- The mouth through which a drone's 16 litre spray tank is filled; it also carries the screw cap.
- Tank: HDPE, 3 mm thick, with a flat round boss and a 92 mm hole in it. The joint must never leak, and no screws may pierce the tank.
- Datum: the boss's face, heights outward.
- Cap: internal M104x4 thread over the first 19 mm from its edge, then 100 mm bore; 25 mm deep inside. Its gasket, 101 mm outside and 84 mm inside, is squeezed to 2 mm. The cap must not touch the boss.
- Strainer basket: 84 mm body, with a rim 87.6 mm across and 2 mm thick; it drops in from outside and must lie below the gasket.
- Pesticide, sun; hand force only, as the tank is vented.
- 400 a year.

HDPE takes hardly any glue, but it welds well to itself, so the neck is HDPE too and is spin-welded to the boss. At 400 a year it is turned, which gives a clean thread and a flat sealing face without a mould.

A spigot, 91.9 mm across and 3 mm long, centres it in the hole while it spins. Above the boss the neck is 26 mm high, which holds the cap's edge 3 mm off the tank. The M104x4 thread ends at 16 mm, so the cap engages over 13 mm, a little more than three turns. The last 10 mm is a plain nose, 98.4 mm across, that guides a large cap on straight before its thread bites.

The bore is 86 mm. At the top an 88 mm recess, 3 mm deep, takes the basket's rim 1 mm below the face. That leaves a sealing ring 5.2 mm wide.

CAD program (build123d, mm):

```python
"""Filler neck."""

from build123d import *

TANK_WALL = 3
FILLER_D, FILLER_H, FILLER_PITCH, FILLER_MOUTH, FILLER_HOLE, FILLER_NOSE = 104, 26, 4, 86, 92, 10  # the necks are welded in
BASKET_SEAT = (88, 3)
CUT = Mode.SUBTRACT
HANGING = (Align.CENTER, Align.CENTER, Align.MAX)


def bush(profile, bore):
    with BuildPart() as part:
        with BuildSketch(Plane.XZ):
            Polygon((bore / 2, profile[0][1]), *profile, (bore / 2, profile[-1][1]), align=None)
        revolve(axis=Axis.Z)
    return part.part


def neck_profile(d, pitch, height, hole, nose=0):
    """(radius, height) round the outside, from the sealing face to the spigot that locates the neck for spin welding."""
    lead, spigot = d / 2 - 0.7 * pitch, hole / 2 - 0.05
    start = [(lead, height - nose), (d / 2, height - nose - 0.5)] if nose else [(d / 2, height - 0.7 * pitch)]  # a plain nose guides a large cap on
    return [(lead, height), *start, (d / 2, 0), (spigot, 0), (spigot, -TANK_WALL)]


def filler_neck_profile():
    return neck_profile(FILLER_D, FILLER_PITCH, FILLER_H, FILLER_HOLE, FILLER_NOSE)


with BuildPart() as part:
    add(bush(filler_neck_profile(), FILLER_MOUTH))
    with Locations((0, 0, FILLER_H)):
        Cylinder(BASKET_SEAT[0] / 2, BASKET_SEAT[1], align=HANGING, mode=CUT)

result = part.part
```
